- Two of these form the outer leg of a steered wheel's fork on a small field cart.
- Datum: the wheel's centre. The tyre is 134 mm wide and 330 mm across.
- Above, the leg joins the underside of a steel crown, 204 mm over the axle, between two flanges that are 72 mm apart inside and hang 26 mm down.
- Below, a slotted steel plate 42 mm wide and 6 mm thick sits between the two bars and holds the axle. It reaches 22 mm under the axle, and its inner face is 80 mm from the tyre's middle.
- A 28 mm washer and a 22 mm nut must be reached between the bars.
- Loads on each bar: about 440 N upward, and 90 N fore and aft in braking; three times that in blows.
- Mud, water, stones. 240 a year.

Two slim tubes leave the middle of the leg open, which is where the axle's nut has to be reached. With 72 mm in the crown and a 42 mm plate between them, each bar gets (72 - 42) / 2 = 15 mm of width.

The other side is 20 mm, across the wheel. The wall is 2 mm. Fore and aft, 90 N at 204 mm gives 18 N m, about 39 MPa if the bar stood alone, with its 3 mm corners counted; a threefold blow stays near 118 MPa.

It is S235 rectangular tube, sawn square to 226 mm: 204 mm up to the crown and 22 mm down to the plate's lower edge. There is nothing to drill. The lower end stays open, so water runs out. The flat sides lie against flange and plate, where they are welded, and the bar is powder coated with the fork.

The part in FreeCAD (millimetres):

```python
"""Fork bar. The origin is the middle of its lower end, 22 mm under the axle; x runs fore and aft, y across the wheel, z up."""

import FreeCAD as App
import Part
from FreeCAD import Vector

TUBE_R = 3
PLATE = 4
CROWN_Z = 208
FORK_END = -22
BAR_W = 15
BAR_T = 20
BAR_WALL = 2
FORK_TOP = CROWN_Z - PLATE


def rounded_box(width, height, radius, length):
    box = Part.makeBox(width, height, length, Vector(-width / 2, -height / 2, 0))
    upright = [e for e in box.Edges if e.BoundBox.ZLength > length / 2]
    return box.makeFillet(radius, upright)


def box_section(width, height, wall, radius, length):
    outer = rounded_box(width, height, radius, length)
    inner = rounded_box(width - 2 * wall, height - 2 * wall, radius - wall, length)
    return outer.cut(inner)


bar = box_section(BAR_W, BAR_T, BAR_WALL, TUBE_R, FORK_TOP - FORK_END)

result = bar
Part.show(result)
```
